What's needed is a small cross pin that holds a gate's two side plates 36 mm apart. Ten go into each drone, 2,000 a year. An M3 x 8 screw comes through each 2 mm plate into the pin's end.

At the front of the gate a pin blocks a 1.15 kg extinguishing ball with two more behind it, and takes up to 29 N near its middle. At the rear a plastic sleeve with a 6.2 mm bore must turn freely on another pin of the same kind. The gate is swung by a small servo, so keep the pins light. They see rain and ash.

One pin has to serve as spacer, stop and journal, so it is a plain cylinder: 6 mm across, 36 mm long, turned from 7075.

The sleeve's bore sets the diameter and leaves 0.2 mm for free turning. Strength is ample: 29 N in the middle of 36 mm gives 0.26 N m, and over 21 mm³ that is about 12 MPa. Aluminium therefore does, at under 3 g a pin. Bare 7075 pits in rain and wet ash, and a pitted pin would drag on the sleeve, so the pins are anodised after turning and tapping.

Both ends are faced square, because five pins together keep the plates parallel. Each end is tapped M3, 9 mm deep. The screws reach 6 mm in, and the middle of the pin, where a ball would press, stays solid. A 0.3 mm chamfer at each end lets the sleeve slide on without scraping.

The model, in build123d:

```python
"""Gate roller."""

from build123d import *

BROKEN_EDGE = 0.3
GATE_GAP = 36
ROLLER_D = 6


def facing(origin, way):
    """A place whose z points along way: for a screw, toward its head."""
    return Location(Plane(origin=origin, z_dir=way))


UP, DOWN, BOTTOM = (0, 0, 1), (0, 0, -1), (Align.CENTER, Align.CENTER, Align.MIN)
ROLLER_TAP = 9
outer = ROLLER_D
length = GATE_GAP
thread = 3
depth = ROLLER_TAP
edge = BROKEN_EDGE

with BuildPart() as part:
    Cylinder(outer / 2, length, align=BOTTOM)
    if edge:
        chamfer(part.edges().filter_by(GeomType.CIRCLE), edge)
    with Locations(facing((0, 0, 0), DOWN), facing((0, 0, length), UP)):
        Hole(thread / 2, depth)

result = part.part
```
